All four gear motors in the robot, two for wheels and two for brushes, start with the same small gear on the motor shaft. Measure from the motor's mounting face. The shaft is 2 mm, knurled, and 7 mm long; a bearing boss stands 1.5 mm proud round its root.

It drives a nylon wheel of 48 teeth, module 0.5, 20°, profile shift −0.4, whose axis is 14.5 mm away. The wheel's teeth lie at 2.2 to 5.2 mm in one drive and at 2.6 to 5.6 mm in the other. The ratio is 4.8:1. The nearest wall beyond the shaft's end is at 9.8 mm. Speed is up to 5200 rpm, torque 2.5 mN m in normal running and 7.5 mN m at stall. There is no grease service in its life. That makes 240,000 a year.

48 / 4.8 gives 10 teeth. Moulded acetal runs well against nylon, and a press fit on the knurl needs no other fastening.

A profile shift of +0.4 nearly removes the undercut that 10 teeth would have, and keeps the 14.5 mm centre distance with the wheel's −0.4. The root is then 4.15 mm across, which leaves 1.1 mm of wall over the 1.94 mm bore.

Teeth 3.7 mm wide, from 1.9 to 5.6 mm, cover both positions of the wheel, so one part serves all motors. The bore is blind and 5.1 mm deep: the gear stops on the shaft's end, 0.4 mm clear of the bearing boss, without a gauge. A 3.9 mm cap beyond the teeth lengthens the press fit and takes the gate away from them.

At stall, 7.5 / 2.5 = 3 N on 3 mm of meshing face gives about 7 MPa at the root.

The model, in OpenSCAD:

```openscad
// Pinion. z = 0 is its open end, 1.9 mm from the motor's mounting face; z runs away from the motor.

$fn = 96;
eps = 0.1;

LEAD_IN = 0.3;
GEAR_MODULE = 0.5;
TEETH = 10;
SHIFT = 0.4;
BACKLASH = 0.08;
PIN_D = 2.0;
MOTOR_SHAFT = 7.0;
PINION_GAP = 1.9;
PINION_W = 3.7;
PINION_L = 6.1;
COLLAR_D = 3.9;
COLLAR_DRAFT = 2;
BORE_D = PIN_D - 0.06;

function polar(r, degrees) = r * [cos(degrees), sin(degrees)];

// Points on the arc from a through b to c.
function arc(a, b, c, steps = 12) =
    let (
        u = b - a,
        v = c - a,
        centre = a + [v.y * (u * u) - u.y * (v * v), u.x * (v * v) - v.x * (u * u)] / (2 * cross(u, v)),
        p = a - centre,
        q = c - centre,
        sweep = atan2(cross(p, q), p * q)
    )
    [for (i = [0 : steps])
        let (t = sweep * i / steps)
        centre + [p.x * cos(t) - p.y * sin(t), p.x * sin(t) + p.y * cos(t)]];

// Spur gear of 20 degrees; a tooth points along x.
module gear(gear_module, teeth, shift) {
    pressure = 20;
    pitch = gear_module * teeth / 2;
    base = pitch * cos(pressure);
    root = pitch - gear_module * (1.25 - shift);
    tip = pitch + gear_module * (shift + 0.9);
    mid = (base + tip) / 2;
    thick = gear_module * (PI / 2 + 2 * shift * tan(pressure)) - BACKLASH / 2;

    // Half the angle that a tooth takes up at radius r.
    function half(r) =
        let (a = acos(min(base / r, 1)))
        (thick / (2 * pitch) + tan(pressure) - tan(a)) * 180 / PI - pressure + a;

    function low_side(r, middle) = polar(r, middle - half(r));
    function high_side(r, middle) = polar(r, middle + half(r));

    function tooth(middle) = concat(
        [low_side(root, middle)],
        arc(low_side(base, middle), low_side(mid, middle), low_side(tip, middle)),
        arc(high_side(tip, middle), high_side(mid, middle), high_side(base, middle)),
        [high_side(root, middle)]
    );

    polygon([for (k = [0 : teeth - 1]) each tooth(k * 360 / teeth)]);
}

// A chamfer at the mouth of a hole that runs up from z = 0.
module lead_in(d, size = LEAD_IN) {
    translate([0, 0, -eps])
        cylinder(h = size + 2 * eps, r1 = d / 2 + size + eps, r2 = d / 2 - eps);
}

difference() {
    union() {
        linear_extrude(PINION_W)
            gear(GEAR_MODULE, TEETH, SHIFT);
        translate([0, 0, PINION_W])
            cylinder(
                h = PINION_L - PINION_W,
                r1 = COLLAR_D / 2,
                r2 = COLLAR_D / 2 - (PINION_L - PINION_W) * tan(COLLAR_DRAFT)
            );
    }

    // its blind bore stops on the end of the motor's shaft
    translate([0, 0, -eps])
        cylinder(h = MOTOR_SHAFT - PINION_GAP + eps, d = BORE_D);
    lead_in(BORE_D);
}
```
